Inside a toy robot's foot, a servo lies against the roof and needs holding from below, and the same part must give the snap-on sole something to catch on. Take the datum midway between two bosses for 2 mm thread-forming screws, 27.5 mm apart along x, at the servo's underside (z = 0, up positive), where the bosses also end: the servo case reaches x = ±11.25, the foot's walls leave x = ±16.5, and the sole's ribs lie at z = -4.2. Four hooks come up at y = -8.5 and 5.9, each 3.2 mm wide and 1.5 mm thick with its outer face at x = ±13.8, and their 0.75 mm barbs point outward with undersides at z = 5.05; a 50 N pull on the sole may reach them, and the yearly need is 100,000.

Two screws and four hooks set the shape: a flat frame under the servo, with a window and a post for each hook. It is moulded in ABS with a straight pull. The ribs, the windows and the plate's edges run up to 3.4 mm along that pull, and straight walls would drag in the mould as it opens, so they have 0.6° of draft like the posts. The mould parts at the plate's top: the posts narrow upward from there, the plate and its ribs narrow downward, and the windows and screw holes widen downward. Over the 3.4 mm that takes less than 0.04 mm a side, and nothing at the plate's top, where the windows keep their full fit.

The plate is 1.4 mm thick. The posts rise to z = 5, just under the barbs, and stand 0.15 mm outside the hooks. Each window leaves room inward for a hook to bend as its barb passes, yet stays 0.2 mm clear of the servo case.

If the hooks share the pull, each post takes 12.5 N and each screw 25 N. The windows weaken the plate exactly where that load crosses it, so ribs 2 mm deep run round them on the underside and lead the force toward the screws. They end 0.8 mm above the sole's own ribs.

The plate is the same on both sides of its middle, so one mould serves left and right feet.

CAD program (FreeCAD, mm):

```python
"""Servo retainer."""

import math

import FreeCAD as App
import Part
from FreeCAD import Vector

DRAFT = 0.6  # degrees, on all walls along the pull
PLAY = 0.1  # the posts' step in from the plate's edge
FIT = 0.15  # a side, between a hook and its post or window
RUN = 0.25  # spare room in a window behind a bent hook
RIB = 1.2
CLEAR_D = 2.2
BOSS_D = 4.4
ANKLE_Z = 13
SERVO_W = 12
RETAINER_T = 1.4
RETAINER_RIB = 2
RETAINER_Y = 1.8
RETAINER_X = (-8.5, 19)
RETAINER_Z = ANKLE_Z - SERVO_W / 2 - RETAINER_T
RETAINER_PITCH = RETAINER_X[1] - RETAINER_X[0]
HOOK_OUT, HOOK_YS, HOOK_Z, HOOK_W, HOOK_T, HOOK_BARB = 13.8, (-6.7, 7.7), 12, 3.2, 1.5, 0.75  # HOOK_OUT is from the retainer's middle; HOOK_YS and HOOK_Z are from the foot's own origin, on the ground


def patch(x0, x1, y0, y1, z, radius=0):
    if not radius:
        return Part.makePolygon([Vector(x, y, z) for x, y in ((x0, y0), (x1, y0), (x1, y1), (x0, y1), (x0, y0))])
    corners = (
        (x0 + radius, y0 + radius, 180),
        (x1 - radius, y0 + radius, 270),
        (x1 - radius, y1 - radius, 0),
        (x0 + radius, y1 - radius, 90),
    )
    arcs = [Part.makeCircle(radius, Vector(x, y, z), Vector(0, 0, 1), a, a + 90) for x, y, a in corners]
    edges = []
    for arc, following in zip(arcs, arcs[1:] + arcs[:1]):
        start = arc.valueAt(arc.LastParameter)
        end = following.valueAt(following.FirstParameter)
        edges += [arc, Part.makeLine(start, end)]
    return Part.Wire(edges)


def drafted_block(x0, x1, y0, y1, z, height, draft, radius=0):
    """Runs from a patch at z to z + height, and narrows on the way if draft is positive."""
    x0, x1 = sorted((x0, x1))
    inset = abs(height) * math.tan(math.radians(draft))
    start = patch(x0, x1, y0, y1, z, radius)
    end = patch(x0 + inset, x1 - inset, y0 + inset, y1 - inset, z + height, radius - inset if radius else 0)
    return Part.makeLoft([start, end], True, True)


def make_servo_retainer():
    """Holds the ankle servo up in its box, and carries the posts that the sole hooks over. Here z = 0 is the plate's underside, 1.4 mm below the brief's datum."""
    post, half = HOOK_OUT + FIT, HOOK_W / 2 + FIT
    inner, outer = post - HOOK_T - HOOK_BARB - RUN, post + RETAINER_T
    front, back = (y - RETAINER_Y for y in HOOK_YS)
    top, down, depth = RETAINER_T, Vector(0, 0, -1), RETAINER_T + RETAINER_RIB  # the mould parts at the plate's top
    slope = math.tan(math.radians(DRAFT))
    screws = [Vector(s * RETAINER_PITCH / 2, 0, top) for s in (1, -1)]

    def at_hooks(x0, x1, height, draft):
        return [
            drafted_block(s * x0, s * x1, y - half, y + half, top, height, draft)
            for s in (1, -1)
            for y in (front, back)
        ]

    retainer = drafted_block(-outer, outer, front - half - RIB, back + half + RIB, top, -depth, DRAFT, RIB)

    # what is left below the plate are ribs round the windows, which lead the hooks' pull to the screws
    pockets = [drafted_block(RIB - inner, inner - RIB, front - half, back + half, 0, -RETAINER_RIB, -DRAFT, 1)]
    for s in (1, -1):
        pockets.append(
            drafted_block(s * inner, s * outer, front + half + RIB, back - half - RIB, 0, -RETAINER_RIB, -DRAFT)
        )
    retainer = retainer.cut(pockets)

    bosses = [Part.makeCone(BOSS_D / 2, BOSS_D / 2 - RETAINER_T * slope, RETAINER_T, p, down) for p in screws]
    retainer = retainer.multiFuse(bosses).removeSplitter()

    # windows and screw holes widen downward
    openings = at_hooks(inner, post, -depth, -DRAFT)
    openings += [Part.makeCone(CLEAR_D / 2, CLEAR_D / 2 + depth * slope, depth, p, down) for p in screws]
    retainer = retainer.cut(openings)

    posts = at_hooks(post, outer - PLAY, HOOK_Z - RETAINER_Z - RETAINER_T, DRAFT)
    return retainer.multiFuse(posts).removeSplitter()


result = make_servo_retainer()
Part.show(result)
```
